In a drone's hub, each arm is clamped between two flat plates. A hollow pin round each inner bolt must carry the arm's load sideways from the clamp into the plates, so that nothing depends on friction.
- Holes: 8 mm, in line through a 3 mm plate, 84 mm of clamp halves, counting the 1 mm gap left between them, and a second 3 mm plate; 90 mm in all.
- An M5 bolt passes through the middle. Its washers, 10 mm outside and 5.3 mm bore, lie on the plates' outer faces, and the bolt must always squeeze the clamp, never the pin.
- Load: 2.9 kN across the pin where each plate meets the clamp.
- It is pushed in by hand from above, past three joints between parts.
- Sheltered, but damp at times.
- 1,200 a year.

Shear at the plate faces decides the wall. The hole allows 8 mm outside and the bolt needs just over 5 mm inside. I take 7.9 mm outside and a 5.6 mm bore, which leaves 24.4 mm² of metal. At 2.9 kN that is about 120 MPa in shear, so I choose 7075-T6 for its strength at this thin wall.

The sleeve is cut from drawn tube, faced to length, chamfered and ground outside. Grinding holds the 0.1 mm of play, which is enough to push it through by hand and small enough to limit movement of the arm.

Its length is 89.2 mm, 0.8 mm less than the stack. A full-length sleeve could take the bolt's pull and leave the clamp loose. The washers cover the 8 mm holes and keep the sleeve in. A 0.3 mm chamfer at each end helps it past the joints.

CAD program (build123d, mm):

```python
"""Shear sleeve."""

from build123d import *

PLATE_T = 3
CLAMP_H = 42
PLATE_Z = CLAMP_H + PLATE_T
SHEAR_D = 8
SHEAR_WALL = 1.2
SHEAR_PLAY = 0.1
SHEAR_SHORT = 0.8  # a sleeve is this much shorter than the stack, so that its bolt always squeezes the clamp


def outline(*corners):
    """A face from corners (x, y) or (x, y, radius)."""
    face = Face(Wire.make_polygon([c[:2] for c in corners]))
    for x, y, *radius in corners:
        if radius:
            face = face.fillet_2d(radius[0], [face.vertices().sort_by_distance((x, y, 0))[0]])
    return face


def spin(*corners):
    """A turned body about z from corners (radius, z)."""
    revolve(Plane.XZ * outline(*corners), Axis.Z)


r, bore, half = (SHEAR_D - SHEAR_PLAY) / 2, SHEAR_D / 2 - SHEAR_WALL, PLATE_Z - SHEAR_SHORT / 2
with BuildPart() as sleeve:
    spin((bore, -half), (r - 0.3, -half), (r, 0.3 - half), (r, half - 0.3), (r - 0.3, half), (bore, half))

result = sleeve.part
```
